- Core of a moulded plastic flange. It fixes the flange to a steel spindle and can be taken off again.
- Spindle: 9.98 mm, ending at the datum, with a flat 4.4 mm from its axis centred 29.5 mm back.
- Plastic hub: surrounds this part from the datum to 25 mm back. The melt enters along the axis, through this part.
- Fixed wall: 36 mm back. Screw heads on it stand 3.1 mm high and leave a free circle of 27 mm.
- Loads: 30 N across the axis, 60 mm in front of the datum; 0.18 N m both ways.
- Quantity 3,000 a year; dry rooms.

Set screws need metal threads, and plastic needs a long hold on the metal, so the part has a head and a stem. It is turned from free-cutting steel 11SMnPb30, from 20 mm bar.

The stem is 15 mm across, knurled against turning, and 25 mm of it lies in the plastic. The roll's moment about its middle is 30 × 73 = 2,190 N mm. Spread along the stem, it presses with at most 6 × 2,190 / (15 × 25²) = 1.4 MPa, which the plastic bears for good.

The head is 20 mm across and 9 mm long, which brings the part to 34 mm and leaves 2 mm to the wall. Its 5 mm of metal round the bore takes two M5 set screws, 90° apart: one on the spindle's flat, one on the round. M5 x 5 screws end no higher than the surface. The 10 mm bore runs right through, so the melt can enter by it.

The model, in CadQuery:

```python
"""Hub insert. z runs forward from the back of the head; the brief's datum is at z = 34.

HUB_L and INSERT_TOP count from the back of the flange's disc, 4 mm in front of the datum.
"""

import cadquery as cq

BEARING_BORE = 10
HUB_L = 29
INSERT_D, STEM_D, INSERT_L, INSERT_TOP, SET_SCREW_AT = 20, 15, 34, -4, 4.5
SET_SCREW_ANGLES = (-60, -150)
INSERT_HEAD = INSERT_L - HUB_L - INSERT_TOP  # what stands out of the moulding

insert = (  # knurled where it is moulded in, drawn smooth
    cq.Workplane("XY")
    .circle(INSERT_D / 2)
    .extrude(INSERT_HEAD)
    .faces(">Z")
    .workplane()
    .circle(STEM_D / 2)
    .extrude(INSERT_L - INSERT_HEAD)
    .faces(">Z")
    .workplane()
    .hole(BEARING_BORE)
)
for angle in SET_SCREW_ANGLES:
    set_screw = (
        cq.Workplane("YZ", origin=(0, 0, SET_SCREW_AT))
        .circle(2.5)  # M5
        .extrude(INSERT_D)
        .rotate((0, 0, 0), (0, 0, 1), angle)
    )
    insert = insert.cut(set_screw)

result = insert
```
